- A hose hangs in a loop beside a moving carriage. This part keeps the two apart from 150 to 900 mm above the floor.
- Datum: a corner post's inner face, and the upright 8 mm groove in it, which takes M8 nuts. "Out" is along the aisle, away from the carriage. "In" is from the post's face toward the aisle's centre.
- The carriage sweeps to 14.5 mm out. The hose, 20 mm thick, starts 29 mm out.
- Its two legs hang 22 and 172 mm in. A 25 mm tube on the carriage travels up and down with the second leg, and arches from there over the carriage's end.
- The post's edge is 20 mm out.
- Covering the post's face: a 3 mm plate up to 455 mm high, and a 6.4 mm plate from 680 to 760.
- Load: the hose rubbing. 120 yearly.

Only 14.5 mm lies between carriage and hose, so the guard has to be thin and stay straight over 750 mm. I fold an angle from 3 mm DC01 and paint it. Its wall stands 22 mm out from the groove, which leaves about 6 mm to the carriage and 5.5 to the hose.

The wall reaches 151 mm in from the post's face. That covers most of the loop, and stops 8 mm short of the tube, which runs up and down beside its edge.

The folded flange lies on the post. It can't run the whole height, since two plates are in the way, so I cut it into tabs from 470 to 665 and from 775 to 900 mm. Elsewhere the wall's edge is set back 8.4 mm, which clears the thicker plate by 2. Three M8 screws at 495, 640 and 840 hold it.

The wall below the lower tab sets the sheet's thickness. There it is a flat strip, 320 mm long and 143 wide, with no flange and no screw. In 1.9 mm sheet, 10 N at its lower end would bend it by 10 × 320³ / (3 × 210,000 × 82) = 6 mm, which is about all the room to the carriage. In 3 mm sheet it bends a quarter as far, 10 × 320³ / (3 × 210,000 × 335) = 1.6 mm.

The model, in build123d:

```python
"""Hose guard.

x points out, y down, and z from the aisle's centre to the post. The post's groove is at x = 480, its inner face at z = 489, and the floor at y = 0.
"""

import math
from build123d import *

Y = Vector(0, 1, 0)
Z = Vector(0, 0, 1)
UP = (Align.CENTER, Align.CENTER, Align.MIN)
GAUGE = 3.04  # thinner sheet is too limp below the lower tab
PLATE = 6.35
CLEAR = {3: 3.4, 4: 4.5, 5: 5.5, 6: 6.6, 8: 9.0, 10: 11.0}
GRID = 40
PAIR = (-GRID / 2, GRID / 2)
POST, POST_X, POST_Y = 80, 460, 529
FRAME_X = POST_X + POST / 2
BAY_Y = POST_Y - POST / 2
POST_GROOVES = [POST_X + d for d in PAIR]
BACK_X = FRAME_X + GRID
RAIL_HALF = BAY_Y - PLATE
CHANNEL_Y = 317
TROUGH_Y = RAIL_HALF - 2
GUARD_PATH = [(POST_GROOVES[1] - 14, BAY_Y - GAUGE / 2), (FRAME_X + 2, BAY_Y - GAUGE / 2), (FRAME_X + 2, CHANNEL_Y + 21)]
GUARD_Z, GUARD_TABS, GUARD_SCREWS = (150, 900), ((470, 665), (775, 900)), (495, 640, 840)


def rounded(points, radius=0):
    """A face within these corners; a third number is that corner's radius."""
    corners = [Vector(p[0], p[1]) for p in points]
    edges, ends = [], []
    for k, here in enumerate(corners):
        r = points[k][2] if len(points[k]) > 2 else radius
        back, on = (corners[k - 1] - here).normalized(), (corners[(k + 1) % len(corners)] - here).normalized()
        half = math.acos(max(-1, min(1, back.dot(on)))) / 2
        reach = r / math.tan(half) if half < 1.57 else 0
        ends.append((here + back * reach, here + on * reach))
        if reach:
            edges.append(Edge.make_three_point_arc(ends[-1][0], here + (back + on).normalized() * (r / math.sin(half) - r), ends[-1][1]))
    edges += [Edge.make_line(a[1], b[0]) for a, b in zip(ends, ends[1:] + ends[:1]) if (a[1] - b[0]).length > 1e-6]
    face = Face(Wire(edges))
    return face if face.normal_at().Z > 0 else -face


def oblong(x0, x1, y0, y1, radius=0):
    return rounded([(x0, y0), (x1, y0), (x1, y1), (x0, y1)], radius)


def beside(path, offset, radius):
    """The corners of a line that runs `offset` to the left of a path whose bends have this radius."""
    ways = [(Vector(b) - Vector(a)).normalized() for a, b in zip(path, path[1:])]
    corners = []
    for p, a, b in zip(path, ways[:1] + ways, ways + ways[-1:]):
        q = Vector(p) + Z.cross(a + b) * (offset / (1 + a.dot(b)))
        turn = a.cross(b).Z
        corners.append((q.X, q.Y, radius - math.copysign(1, turn) * offset if abs(turn) > 1e-9 else 0))
    return corners


def folded(path, t, radius, y0, y1):
    """Sheet of thickness t, bent along a path in (x, z) with this inside radius, from y0 to y1."""
    section = rounded(beside(path, t / 2, radius + t / 2) + beside(path, -t / 2, radius + t / 2)[::-1])
    extrude(Plane.XZ.offset(-y0) * section, amount=y1 - y0, dir=Y)


def drill(points, along, d, depth):
    with Locations(*[Plane(p, z_dir=along) for p in points]):
        Cylinder(d / 2, depth, align=UP, mode=Mode.SUBTRACT)


def block(x0, x1, y0, y1, z0, z1, radius=0, mode=Mode.ADD):
    extrude(Plane.XY.offset(z0) * oblong(x0, x1, y0, y1, radius), amount=z1 - z0, dir=Z, mode=mode)


# Keeps the hose's loop off the carriage; heights count upward, so they are negative in y
(low, high), (above, _) = GUARD_TABS
with BuildPart() as guard:
    folded(GUARD_PATH, GAUGE, GAUGE, -GUARD_Z[1], -GUARD_Z[0])
    for z0, z1 in ((GUARD_Z[0], low), (high, above)):  # clear of the two plates on the post's face
        block(POST_X, BACK_X, -z1, -z0, TROUGH_Y, BAY_Y, mode=Mode.SUBTRACT)
    drill([(POST_GROOVES[1], -z, BAY_Y) for z in GUARD_SCREWS], -Z, CLEAR[8], GAUGE)

result = guard.part
```
